- Weather cover over the avionics on a spraying drone's rear deck.
- Datum: deck top z = 0; y from the rotors' middle, positive to the rear; x across.
- Deck corners on each side: (167.5, 138), (216, 186.5), (107.5, 295). The floor's underside lies at z −48.
- The modules stand up to 19 mm high, with leads above their sockets.
- M4 nuts in the deck at x ±60, y 168 and 250. Screw heads are 7.6 mm across.
- Two arm fittings, 44 mm wide and 45 mm high, axis at z −24, leave the deck's sides at 45°. Their axes run out from x 0, y 0. On its front side each has an ear, 28 mm high, that reaches 24.2 mm from the axis and runs forward along the frame, out to x ±170.5.
- At the front, a foam strip on the deck, centred on y 138, works squeezed to 2.7 mm. A tank catch reaches y 133.5.
- It lifts straight off for repairs. Sunlight, spray, rinsing.
- 2,000 a year.

This is a large, lightly loaded shell that lives in sunlight, so it is moulded in coloured ASA with a 2.2 mm wall and needs no paint.

The roof stands 43 mm above the deck, which leaves room for leads over the modules. Sides and rear hang down as a skirt to the floor's level, so water runs off below the deck's edge. Only the front wall ends above the deck, 2.7 mm up, where it presses on the foam.

The openings round the arm fittings are open at the bottom. The cover therefore lifts off without touching the arms, and the mould needs no slides for them.

Four wells lead the screws down to the deck. They are 10 mm wide at the bottom, enough for the heads and the washers under them, and their 2.2 mm floors are clamped on the deck, so the roof carries no screw force. The wells are open to the sky, and rain and rinsing water stands in them, up to 41 mm deep. Past bare heads it would seep through the 4.5 mm screw holes to the deck and the avionics, so a rubber-faced sealing washer, at most 9.5 mm across and 1.5 mm thick, lies under each head, rubber down. An M4 x 8 screw still reaches at least 4.3 mm below the deck's top, through deck and nut. The water stays in the wells, so they must be mopped out before the screws are undone. The outer walls lean in by about 1° for release, and the edges are rounded to 5 mm.

The model, in build123d:

```python
"""Rear canopy. Here z is measured from the ground: the deck's top, the brief's z = 0, lies at DECK_TOP = 436.02."""

import functools
from build123d import *

MOTOR_XY = 525  # the rotor axes stand at the corners of a square
ARM_Z = 412
FRONT_SWEEP, REAR_SWEEP = 32, 45  # of the arms, from the cross axis
FRONT_REACH, REAR_REACH = 426, 360  # fold pivot to rotor axis
M4_CLEAR = 4.5
PLATE = 1.52
RAIL_W = 19
RAIL_H = 45
RAIL_X = 158
FRAME_X = RAIL_X + RAIL_W / 2
DECK_UNDER = ARM_Z + RAIL_H / 2
DECK_TOP = DECK_UNDER + PLATE
EAR_T = 3
ROOT_HALF_W, ROOT_FLAT, ROOT_SIDE_H = 22, 14, 15
SHELL, SHELL_EDGE = 2.2, 5
TAIL_Y, TAIL_RIM, TAIL_TOP = 136, 388, 479
TAIL_FACETS = [  # each is given by three of its points, for the right half
    [(0, TAIL_Y, TAIL_RIM), (9, TAIL_Y, TAIL_RIM), (0, 138, 470)], [(0, 300, TAIL_RIM), (9, 300, TAIL_RIM), (0, 298, 470)],
    [(0, 0, TAIL_TOP), (9, 0, TAIL_TOP), (0, 9, TAIL_TOP)], [(0, 298, 450), (9, 298, 450), (0, 266, TAIL_TOP)],
    [(0, 138, 468), (9, 138, 468), (0, 150, TAIL_TOP)], [(175, TAIL_Y, TAIL_RIM), (226, 187, TAIL_RIM), (225, 188, 455)],
    [(226, 187, TAIL_RIM), (113, 300, TAIL_RIM), (225, 186, 455)], [(224, 188, 457), (186, 225, 457), (130, 190, TAIL_TOP)],
    [(186, 225, 457), (112, 298, 448), (95, 255, TAIL_TOP)]]
WELLS, WELL_D = [(60, 168), (60, 250)], 10  # screw wells, with room for a sealing washer under each head
SEAL_GAP = 2.7


def outline(points, plane=Plane.XY):
    """A face bounded by straight lines."""
    face = Face(Wire.make_polygon([plane.from_local_coords(p) for p in points]))
    return face if face.normal_at().dot(plane.z_dir) > 0 else -face


def turned(points):
    """A solid of revolution about z, from (radius, z) points."""
    return Solid.revolve(outline(points, Plane.XZ), 360, Axis.Z)


def sides(points):
    """The points, and their mirror images on the left."""
    return [(side * p[0], *p[1:]) for p in points for side in (-1, 1)]


def whole(half):
    """A symmetric outline from its right half."""
    return [*half, *[(-x, y) for x, y in reversed(half)]]


def faceted(facets, inside, inset=0.0, edge=0.0, flip=(-1, 1, 1)):
    """The convex body round the point inside, bounded by the facets and their mirror images, with its edges rounded to the radius edge."""
    body = Solid.make_box(900, 900, 900, Plane(Vector(inside) - Vector(450, 450, 450)))
    for corners in [*facets, *[[[v * f for v, f in zip(p, flip)] for p in facet] for facet in facets]]:
        a, b, c = map(Vector, corners)
        normal = (b - a).cross(c - a).normalized()
        plane = Plane(a, z_dir=normal if normal.dot(a - Vector(inside)) > 0 else -normal).offset(-(edge or inset))
        if max(plane.to_local_coords(Vector(v)).Z for v in body.vertices()) > 0.01:
            body = body.split(plane, Keep.BOTTOM)
    return body.offset_3d([], edge - inset, kind=Kind.ARC) if edge else body


HEADINGS = (180 + FRONT_SWEEP, -FRONT_SWEEP, 180 - REAR_SWEEP, REAR_SWEEP)
CORNERS = ((-1, -1), (1, -1), (-1, 1), (1, 1))
REACHES = (FRONT_REACH, FRONT_REACH, REAR_REACH, REAR_REACH)
MOTORS = [Pos(x * MOTOR_XY, y * MOTOR_XY, ARM_Z) * Rot(0, 0, heading) for (x, y), heading in zip(CORNERS, HEADINGS)]
ARMS = [motor * Pos(-reach, 0, 0) for motor, reach in zip(MOTORS, REACHES)]


@functools.cache
def tail_body(inset=0.0):
    """The rear canopy's outside, or what lies inset within it; it runs on below the rim."""
    return faceted([*TAIL_FACETS, [(0, 0, 360), (9, 0, 360), (0, 9, 360)]], (0, 200, 420), inset, SHELL_EDGE)


def tail_windows():
    """What is cut away, from the rim up: over the deck at the front, and round each arm fitting."""
    windows = [Solid.extrude(outline(whole([(FRAME_X + EAR_T + 4.5, 350), (FRAME_X + EAR_T + 3, DECK_TOP + SEAL_GAP)]), Plane.XZ.offset(-100)), (0, TAIL_Y - 100 + 8, 0))]
    for arm in ARMS[2:]:
        face = outline(whole([(ROOT_HALF_W + 2, -60), (ROOT_HALF_W + 0.5, ROOT_SIDE_H + 1), (ROOT_FLAT + 1, RAIL_H / 2 + 0.6)]), Plane.YZ.offset(-105))
        windows.append(Solid.extrude(face, (40, 0, 0)).moved(arm))
    return windows


floor, r = DECK_TOP + SHELL, WELL_D / 2
with BuildPart() as canopy:
    add(tail_body())
    add(tail_body(SHELL), mode=Mode.SUBTRACT)
    split(bisect_by=Plane.XY.offset(TAIL_RIM), keep=Keep.TOP)
    add(tail_windows(), mode=Mode.SUBTRACT)
    with Locations(*sides(WELLS)):
        add(turned([(0, DECK_TOP), (r + 1.8, DECK_TOP), (r + 3, TAIL_TOP - 1), (0, TAIL_TOP - 1)]))
        add(turned([(0, DECK_TOP), (M4_CLEAR / 2, DECK_TOP), (M4_CLEAR / 2, floor), (r, floor), (r + 1.2, TAIL_TOP + 1), (0, TAIL_TOP + 1)]), mode=Mode.SUBTRACT)

result = canopy.part
```
